A hollow robot joint needs a tube that turns with its output, brings that turn to an encoder at the rear and lets a 4 mm bundle of loose wires through. Measured inward from the outer face of the output flange's web, the flange's 12 mm bore is 8.4 mm long and ends at a flat face; a 12 × 18 × 4 ball bearing in the motor shaft lies from 73.5 to 77.5 mm, the shaft's bore behind it is 13 mm as far as 115.8, and the encoder's 12 mm hub fills 116.3 to 122.8. A flanged bush, 10 mm outside and 8 long, lines the mouth at the flange. The motor shaft turns round the tube at up to 3,000 rpm, and the yearly need is 150.

Nothing but bearing drag and the encoder ring loads this tube, so it needs true running and a smooth bore more than strength. It is turned at both ends from 14 × 9 mm stainless tube, and the middle keeps the stock diameter.

The flange end is 12.036 mm for a press fit, and the step up to 14 mm bears on the flange's inner face, which fixes the tube's depth. The 14 mm part stops 1 mm short of the bearing. From there an 11.99 mm journal slides through the bearing, clears the motor shaft's bore by 0.5 mm all round and ends flush with the encoder's hub, 122.8 mm from the start.

The near mouth is bored to 10 mm for the bush, which leaves a 1 mm wall. The far mouth is flared and the tube is tumbled, so no sharp edge meets the wires.

The model, in CadQuery:

```python
"""Large centre tube. z runs inward along the joint's axis; the outer face of the output flange's web, where the tube starts, lies at z = -76."""

import cadquery as cq

LARGE = dict(face=-70, web=10, gear_l=55.5, rear=29)
STAR_T = 4
STAR_PLAY = 0.1
SHIM_T = 0.5
CLIP_T = 1
CLIP_EDGE = 1.2
PIN_Z = 6
ENCODER_GAP = 0.5
ENCODER_HUB = 6.5
STAR_Z = PIN_Z - STAR_T / 2  # behind the motor housing follow shoulder, encoder ring, shim, star, shim and circlip
CLIP_Z = STAR_Z + STAR_T + SHIM_T + STAR_PLAY
SHAFT_END = CLIP_Z + CLIP_T + CLIP_EDGE
ENCODER_Z = SHAFT_END + ENCODER_GAP
TUBE_D = 12
TUBE_STOCK = 14
TUBE_BORE = 9
TUBE_BEARING_Z = 9
LINER_D = 10
LINER_L = 8
SHAFT_RELIEF = 1.6


def centre_tube_profile(face, web, gear_l, rear):
    """Pressed into the output flange up to its shoulder; its far end runs in a bearing in the rotor shaft. One mouth is bored for a bush, the other flared."""
    output = face + 4
    gear_input = output - 1 + gear_l
    low, shoulder, step, top = output - web, output - SHAFT_RELIEF, gear_input + TUBE_BEARING_Z - 1, rear + ENCODER_Z + ENCODER_HUB
    tight, journal, body, bore, liner = TUBE_D / 2 + 0.018, TUBE_D / 2 - 0.005, TUBE_STOCK / 2, TUBE_BORE / 2, LINER_D / 2
    return [(liner + 0.3, low), (tight - 0.3, low), (tight, low + 0.8), (tight, shoulder), (body, shoulder), (body, step), (journal, step), (journal, top - 0.8), (journal - 0.3, top),
            (bore + 0.4, top), (bore, top - 1.2), (bore, low + LINER_L + 1.5), (liner, low + LINER_L + 0.5), (liner, low + 0.8)]


profile = centre_tube_profile(**LARGE)

result = cq.Workplane("XZ").polyline(profile).close().revolve(360, (0, 0), (0, 1))
```
